A mini servo's lead leaves through a notch in the end wall of its metal case. This part protects the lead there and holds it when someone pulls. It must also support the free end of the circuit board.

Datum: outside of the wall, at the lead's centre; x outward, z up; mm.
- Lead: three 1.1 wires side by side, lying flat.
- Wall 0.7 thick. Notch 4.6 wide, from z -1.2 to 1.2, open at the top until a flat block closes it.
- Inside: room 10.4 wide with 3.5 corners, floor at -6.1.
- Board: 0.8 thick, underside -4.6, end at x -1.4; solder joints from x -4.6 inward.
- Outside: room 7 wide and 4 deep, under the mounting tray.

It is slid onto the board before the case closes round it. Dry, dusty use; 10,000 a year.

Grip comes from squeeze, so the material must be soft. TPE, injection moulded, also lets one piece do all three jobs.

The neck is 4.9×2.7 mm, 0.3 mm more than the notch each way. As the case closes it presses the rubber onto the wires, which lie in a 3.3×1.1 mm slot. An outer flange, 5.8 mm wide, covers the notch. An inner one of the same width hooks behind its sides and lower edge, so a pull lands on the wall.

Outside, a tapered nose ends 3.4 mm from the wall, within the room under the tray, and keeps the lead from bending at a metal edge.

Inside, a 4 mm wide foot stands on the floor. A 0.7 mm slot grips the 0.8 mm board, with a shelf that reaches further in than the jaw above it. The foot stops 3.7 mm in, short of the solder joints. Flange and foot are trimmed to the room's round corners.

The model, in build123d:

```python
"""Grommet. x = 0 is the outside of the end wall, z = 0 the middle of the lead."""

from build123d import *

CASE_L = 23
BOTTOM_H = 8
MIDDLE_H = 11
SEAM_Z = BOTTOM_H + MIDDLE_H
SPIGOT_LEAD, LEAD_IN = 0.3, 0.15                 # chamfers of the foot's shelf and of its jaw; the neck also runs LEAD_IN into the inner flange
ROOM_L, ROOM_W, ROOM_R = 21.6, 10.4, 3.5         # hollow of cover and bottom
FLOOR_T = 0.6
MOTOR_SEAT = -4
MOTOR_L = 12
BOARD_L = 20.2
BOARD_T = 0.8
BOARD_Z = SEAM_Z + MOTOR_SEAT - MOTOR_L - BOARD_T
WIRE_D = 1.1
LEAD_Z = 6.8
NOTCH_W, NOTCH_H = 4.6, 2 * (BOTTOM_H - LEAD_Z)  # in the bottom case
SQUEEZE = 0.3                                    # the case takes this off the grommet's neck: 19% of its rubber
GROMMET_FLANGE_W, GROMMET_FLANGE_H, GROMMET_FLANGE_T = 5.8, 3.5, 1.1
GROMMET_NOSE_W, GROMMET_NOSE_H, GROMMET_OUT, GROMMET_TAPER = 5.3, 3.1, 3.4, 5
GROMMET_R, GROMMET_TIP_R = 0.6, 0.4
GROMMET_INNER_T, GROMMET_INNER_H, GROMMET_NECK_R = 1, 3.4, 0.2
FOOT_W, FOOT_T, FOOT_SHELF, FOOT_GRIP = 4, 1.5, 3, 0.1               # the grommet's foot, whose slot grips the free end of the board
WALL_T = (CASE_L - ROOM_L) / 2
INSULATOR_T = 0.1

sole, board, end = FLOOR_T + INSULATOR_T - LEAD_Z, BOARD_Z - LEAD_Z, (BOARD_L - CASE_L) / 2
low, high = board + FOOT_GRIP / 2, board + BOARD_T - FOOT_GRIP / 2
jaw, shelf, flange = -WALL_T - FOOT_T, -WALL_T - FOOT_SHELF, NOTCH_H / 2 - GROMMET_INNER_H
with BuildPart() as grommet:
    # The inner flange hooks behind the sides and the floor of the notch
    with BuildSketch(Plane.YZ.offset(-WALL_T)):
        with Locations((0, (NOTCH_H - GROMMET_INNER_H) / 2)):
            RectangleRounded(GROMMET_FLANGE_W, GROMMET_INNER_H, GROMMET_R)
    extrude(amount=-GROMMET_INNER_T)
    # The foot stands on the floor of the case; the board lies on its shelf and under its jaw
    with BuildSketch(Plane.XZ):
        Polygon((-WALL_T, sole), (-WALL_T, flange), (jaw, flange), (jaw, high + LEAD_IN), (jaw + LEAD_IN, high), (end, high), (end, low),
                (shelf + SPIGOT_LEAD, low), (shelf, low - SPIGOT_LEAD), (shelf, sole), align=None)
    extrude(amount=FOOT_W / 2, both=True)
    # Both follow the round corners of the room
    with BuildSketch():
        with Locations((-CASE_L / 2, 0)):
            RectangleRounded(ROOM_L, ROOM_W, ROOM_R)
    extrude(amount=LEAD_Z, both=True, mode=Mode.INTERSECT)
    # Neck, outer flange and tapered nose
    with BuildSketch(Plane.YZ):
        RectangleRounded(NOTCH_W + SQUEEZE, NOTCH_H + SQUEEZE, GROMMET_NECK_R)
    extrude(amount=-WALL_T - LEAD_IN)
    with BuildSketch(Plane.YZ):
        RectangleRounded(GROMMET_FLANGE_W, GROMMET_FLANGE_H, GROMMET_R)
    extrude(amount=GROMMET_FLANGE_T)
    with BuildSketch(Plane.YZ.offset(GROMMET_FLANGE_T)):
        RectangleRounded(GROMMET_NOSE_W, GROMMET_NOSE_H, GROMMET_R + GROMMET_NECK_R)
    extrude(amount=GROMMET_OUT - GROMMET_FLANGE_T, taper=GROMMET_TAPER)
    fillet(grommet.edges().group_by(Axis.X)[-1], GROMMET_TIP_R)
    with BuildSketch(Plane.YZ):
        SlotOverall(3 * WIRE_D, WIRE_D)
    extrude(amount=2 * GROMMET_OUT, both=True, mode=Mode.SUBTRACT)

result = grommet.part
```
